This is the series coil of a 1,000 W, 13.56 MHz match box; 300 a year. It carries 22 A. Nine vanes swing between its turns to set 1.01 to 1.27 uH. I expect the metal case to take about a quarter off the free-space inductance.

The vanes are 1.6 mm thick at 14.73 mm pitch and need 3 mm to the turns on both faces.

Seen from the drive end, with the coil's axis as datum: the input strap takes an M4 screw 36.4 mm right and 24 mm up. The output strap takes one 26 mm left and 26 mm up. The straps' facing sides are 174.1 mm apart, and the coil lies between them. Both screws are tightened by spanner from above. A slotted insulating comb below carries the turns.

Between the straps, the vane shaft's surface is 33.6 mm from the axis on the left and the capacitor's rotor 34.9 mm on the right. Near the output end, the shaft's plastic support comes to 32.1 mm on the left. The lid is 42 mm above. Fans move room air, up to 40 C, across it.

The vanes fix the pitch at 14.73 mm, and the neighbours limit the radius. With 11.4 turns at 52 mm mean diameter, the solenoid formula gives 1.8 uH in free space, or about 1.36 uH in the case with the vanes out. The outside radius is 30.25 mm, 3.4 mm clear of the vane shaft and 1.8 mm clear of its support.

The bar is 5.5 x 8.5 mm, wound on edge. That leaves 9.2 mm between turns, or 3.8 mm on each face of a vane before its slant. Wound flat, it would leave 2.3 mm, too little.

RF current stays in a skin about 0.018 mm deep, so the bar's 28 mm perimeter matters. It gives 0.5 mm² over 1.95 m, 0.067 ohm, and 34 W at 22.4 A before crowding between turns.

Soft oxygen-free copper winds on a mandrel without cracking. The ends run out as straight tails with 4.5 mm holes. Both stand up toward the spanner, and the input tail leans 20 degrees to reach its strap. Epoxy beds the turns in the comb; the laps stay bare.

The part in build123d (millimetres):

```python
"""Coil, its axis on z and the middle of the input tail at z = 0. Seen from the drive end, up is -y turned 20 degrees toward -x."""

from build123d import *

CLEAR = {2: 2.4, 3: 3.4, 4: 4.5, 5: 5.3}
COIL_R = 26
COIL_PITCH = 14.73
COIL_TURNS = 11
COIL_T, COIL_W = 5.5, 8.5
COIL_LEAN, COIL_BOLTS, COIL_TIP = 20, (35, 26), 6  # both tails stand up, for the spanner; the first leans to reach its strap's screw
COIL_ANGLE = 360 * COIL_TURNS + 180 - COIL_LEAN
COIL_RISE = COIL_PITCH * COIL_ANGLE / 360
X = Vector(1, 0, 0)
Y = Vector(0, 1, 0)
DOWN = (Align.CENTER, Align.CENTER, Align.MAX)
COIL_TAILS = [(Plane((COIL_R, 0, 0)), -1), (Plane(Rot(0, 0, COIL_ANGLE) * Pos(COIL_R, 0, COIL_RISE)), 1)]


def drilled(places, d, depth):
    with Locations(*places):
        Cylinder(d / 2, depth, align=DOWN, mode=Mode.SUBTRACT)


with BuildPart() as coil:
    with BuildLine() as path:
        Helix(COIL_PITCH, COIL_RISE, COIL_R)
    with BuildSketch(Plane((COIL_R, 0, 0), X, Y)):
        Rectangle(COIL_W, COIL_T)
    sweep(path=path.line, is_frenet=True)
    for (tail, way), bolt in zip(COIL_TAILS, COIL_BOLTS):
        with BuildSketch(Plane(tail.origin, tail.x_dir, tail.y_dir)):
            Rectangle(COIL_W, COIL_T)
        extrude(amount=way * (bolt + COIL_TIP))
        drilled([tail.location * Pos(0, way * bolt, COIL_T / 2)], CLEAR[4], COIL_T)

result = coil.part
```
